Six rods carry a small plate under a delta robot, and the gripper turns in a bearing at its centre. Design that plate. It is thrown about at 100 m/s², so every gram counts.

From the bearing's axis, the rods' balls lie in one level plane as three pairs, 120° apart. Each pair is 50 mm out, and its balls are 55 mm to either side of the pair's centre line. A ball sits on an M8 stud that points inward along the pair's line. The stud's 12 mm collar seats 13 mm inside the ball's centre, with a fillet under it 8.4 mm across, and 13 mm of shank goes into the plate. Each rod pushes or pulls with up to 740 N, or 1260 N in a jam.

The bearing is 65 × 85 × 10 mm and carries 15 kg, hanging. A 2 mm ring will hold it from below, with M5 screws where you want them. Mild detergent, daily. 150 a year.

Weight decides the material: aluminium 6061-T6 has about a third of steel's density. The plate is milled from 12 mm stock and anodised against detergent.

Twelve millimetres is a tight sum. The bearing takes 10 from below and leaves a 2 mm lip above it, open to 82 mm. The same thickness leaves 2 mm above and below each M8 thread. The hanging load goes into the ring underneath; the lip takes only upward push, as when the plate drops faster than free fall. The seat is bored 0.02 mm under the bearing's 85 mm for a light press.

The outline follows the loads. It has three sides with a flat-ended ear at each stud and is drawn in between, where 10.5 mm remains beside the bearing. The ears are drilled in a jig so that the balls share one plane. Each hole is tapped 15 mm deep and countersunk to 8.4 mm, which lets the collar seat on its whole rim. Six M5 threads take the ring's screws.

The model, in CadQuery:

```python
"""Moving plate."""

import math
import cadquery as cq

SECTORS = (0, 120, 240)
PLATE_R = 50
PITCH = {4: 0.7, 5: 0.8, 6: 1, 8: 1.25, 16: 2}
CHAMFER = 0.5
EAR_X = 42
EAR_H = 12
PIN_THREAD = 8
RELIEF_D = 6.4
RELIEF_R = 1
PIN_TAP_L, PIN_DRILL_L = 15, 17.5
PIN_SINK = RELIEF_D + 2 * RELIEF_R  # the mouth of a pin's hole clears the fillet under its collar
MOVER_T, MOVER_WAIST, MOVER_EAR, MOVER_NOTCH, MOVER_FILLET = 12, 53, 24, 55, 6
MOVER_HOLES = ((34, -37), (-34, -37))
BEARING_OD = 85
BEARING_W = 10
BEARING_LAP = 1.5
BEARING_PRESS = 0.02


def polar(r, angle):
    return r * math.cos(math.radians(angle)), r * math.sin(math.radians(angle))


def turned(point, angle):
    c, s = polar(1, angle)
    return (c * point[0] - s * point[1], s * point[0] + c * point[1], *point[2:])


def all_round(points):
    return [turned(p, a) for a in SECTORS for p in points]


def mover_blank():
    """The moving plate: three sides with an ear for a ball pin at each end."""
    ear, back = -PLATE_R - EAR_H / 2, -PLATE_R + EAR_H / 2
    waist_end = (MOVER_EAR - MOVER_FILLET, -MOVER_WAIST)
    ear_start = (MOVER_EAR, ear)
    notch = polar(MOVER_NOTCH, -30)
    half = [waist_end, ear_start, (EAR_X, ear), (EAR_X, back)]
    side = [(-x, y) for x, y in half[::-1]] + half
    blank = (
        cq.Workplane("XY", origin=(0, 0, -MOVER_T / 2))
        .polyline(all_round([*side, notch]))
        .close()
        .extrude(MOVER_T)
    )
    for (x, y), radius in (
        (waist_end, 2 * MOVER_FILLET),
        (ear_start, MOVER_FILLET),
        (notch, 3 * MOVER_FILLET),
    ):
        points = [notch] if (x, y) == notch else [(x, y), (-x, y)]
        corners = all_round(points)
        blank = (
            blank.edges("|Z")
            .filter(lambda e: any(math.dist((e.Center().x, e.Center().y), c) < 0.01 for c in corners))
            .fillet(radius)
        )
    return blank


def ball_pin_hole():
    """Tapped and countersunk, down from z = 0."""
    r, sink = PIN_THREAD / 2, PIN_SINK / 2
    core = round(PIN_THREAD - PITCH[PIN_THREAD] + 0.01, 1) / 2
    return (
        cq.Workplane("XZ")
        .polyline([
            (0, 0),
            (sink, 0),
            (r, r - sink),
            (r, -PIN_TAP_L),
            (core, -PIN_TAP_L),
            (core, -PIN_DRILL_L),
            (0, -PIN_DRILL_L - core * math.tan(math.radians(20))),
        ])
        .close()
        .revolve(360, (0, 0), (0, 1))
    )


plate = (
    mover_blank()
    .faces("<Z")
    .workplane(origin=(0, 0, 0))
    .cboreHole(BEARING_OD - 2 * BEARING_LAP, BEARING_OD - BEARING_PRESS, BEARING_W)
)
plate = (
    plate.faces("<Z")
    .edges("%CIRCLE")
    .edges(cq.selectors.RadiusNthSelector(-1))
    .chamfer(CHAMFER)
)
plate = (
    plate.faces(">Z")
    .workplane(origin=(0, 0, 0))
    .pushPoints(all_round(MOVER_HOLES))
    .hole(5)
)

pin_hole = ball_pin_hole().val()
for a in SECTORS:
    for s in (1, -1):
        mouth = cq.Plane(turned((s * EAR_X, -PLATE_R, 0), a), (0, 0, 1), turned((s, 0, 0), a))
        plate = plate.cut(cq.Workplane(obj=pin_hole.moved(mouth.location)))

result = plate
```
